- Leads vacuum from a hole in a flat lid into a tube that runs along the lid. Datum: the hole's centre, on the lid's top face.
- The hole is 9 mm across. A ring of soft closed-cell foam, 3 mm thick, 17.4 mm outside and 9 mm inside, seals round it.
- Two M4 screws come up through the lid at (0, ±19) and reach 7.5 mm above it.
- The tube's fitting screws in from +x: G1/4 with 7 mm of thread and its own face seal, axis at y 0, z 11. Its hexagon is 17 mm across flats.
- Vacuum to 90 kPa, about 170 L/min.
- Height available: 50 mm.
- Quantity: 200 a year.

Two drillings that meet at a right angle do the work: 9 mm up from the lid, and the G1/4 port in from the side. A small milled block of 6061-T6 holds them without any plug or joint.

The foam sits in an 18 mm recess 2 mm deep. Screwing the block down shuts the 3 mm ring to 2 mm, and the block lands metal on metal, so the squeeze doesn't depend on the fitter.

The fitting's axis sets the height. Its thread reaches up to z 17.6, so a 20 mm block leaves 2.4 mm above it, and the same between thread and recess. The side port is drilled 13 mm deep, past the middle, and opens fully into the rising hole.

The block is 24 mm long and 48 mm wide, which leaves 5 mm from each screw's axis to the end. The screw threads are 9 mm deep.

The part in CadQuery (millimetres):

```python
"""Port block."""

import math
import cadquery as cq

M4 = (4, 0.7, 3.3)
G14 = (13.16, 1.337, 11.8)
DRILL_POINT = 118
ISLAND_Y = 19
TUBE_H = 11
TUBE_TAP = 9.7
TUBE_DRILL = 13
FOOT_TAP = 9
GASKET_SEAT = 2
PORT_L = 24
PORT_W = 48
PORT_H = 20
PORT_D = 9
PORT_RISE = 14
PORT_SEAT_D = 18
SIDES = (-1, 1)


def tan(degrees):
    return math.tan(math.radians(degrees))


PORT_FEET = [(0, s * ISLAND_Y) for s in SIDES]


def bore(d, depth, mouth_d, mouth_depth):
    """A stepped hole up from the XY plane, ending in the drill's point."""
    return (
        cq.Workplane("XZ")
        .polyline([
            (0, 0),
            (mouth_d / 2, 0),
            (mouth_d / 2, mouth_depth),
            (d / 2, mouth_depth),
            (d / 2, depth),
            (0, depth + d / 2 / tan(DRILL_POINT / 2)),
        ])
        .close()
        .revolve(360, (0, 0, 0), (0, 1, 0))
    )


def pilot_depth(thread, depth):
    return round(depth + 2.5 * thread[1], 1)


block = (
    cq.Workplane("XY")
    .box(PORT_L, PORT_W, PORT_H, centered=(True, True, False))
    .faces(">X")
    .workplane(origin=(PORT_L / 2, 0, TUBE_H))
    .cboreHole(G14[2], G14[0], TUBE_TAP, TUBE_DRILL)
)

block = block.cut(bore(PORT_D, PORT_RISE, PORT_SEAT_D, GASKET_SEAT))

foot = bore(M4[2], pilot_depth(M4, FOOT_TAP), M4[0], FOOT_TAP)
for x, y in PORT_FEET:
    block = block.cut(foot.translate((x, y, 0)))

result = block
```
